In a robot's wrist joint, a rubber V-ring keeps the gear's grease out of the motor. It sits on a cable tube of 15.92 mm that passes through the hollow rotor shaft, and its lip needs a running face on the end of that shaft. z = 0 is the shaft's end, positive toward the gear.

- Shaft: 22.44 mm outside over its last 3.5 mm, 17.5 mm bore.
- Behind z = −3.5 sits the gear's input hub, 33 mm across. It is slid on over this end of the shaft, through a 23 mm bore.
- The V-ring's back rests on a gear face at z = 6, and its fitted width is 4.5 mm. Its maker asks for a running face out to at least 25 mm diameter.

The shaft turns at up to 3,000 rpm, in grease. Three joints a cell make 60 a year.

The shaft's own end face stops at 22.4 mm, short of the 25 the seal needs. A flange on the shaft would stop the hub from going on. The face is therefore a separate cap, bonded on after the hub.

It is turned from 42CrMo4, with a fine cut over the front, where the lip rubs at about 3.3 m/s.

- The front is 1.5 mm thick, which puts the running face exactly 4.5 mm from the gear.
- The outside is 27 mm, so the flat still passes 25 after a 0.3 mm edge break.
- The skirt is bored 22.5 mm, leaving 0.06 for the adhesive. It is 3 mm long and ends 0.5 short of the hub.
- The front's hole matches the shaft's 17.5 mm bore, about 0.8 mm clear of the tube all round.

A small chamfer at the skirt's mouth helps it onto the shaft.

CAD program (CadQuery, mm):

```python
"""Seal runner 25."""

import cadquery as cq

TUBE_BREAK = 0.3
RUNNER_T, RUNNER_SEAT, RUNNER_STEP = 1.5, 3, 2.5  # a cap on the rotor shaft gives the V-ring its counterface: thickness, length of its seat, and how much thinner the shaft is there

shaft, bore, tube, v_ring = 25, 17.5, 16, 3
runner_d = tube + 3 * v_ring + 2  # a V-ring of type A asks for a face of its shaft and three sections
seat = shaft - RUNNER_STEP

# z = 0 on the shaft's end.
runner = (
    cq.Workplane("XZ")
    .polyline([
        (runner_d / 2, -RUNNER_SEAT),
        (runner_d / 2, RUNNER_T - TUBE_BREAK),
        (runner_d / 2 - TUBE_BREAK, RUNNER_T),
        (bore / 2, RUNNER_T),
        (bore / 2, 0),
        (seat / 2, 0),
        (seat / 2, TUBE_BREAK - RUNNER_SEAT),
        (seat / 2 + TUBE_BREAK, -RUNNER_SEAT),
    ])
    .close()
    .revolve(360, (0, 0, 0), (0, 1, 0))
)

result = runner
```
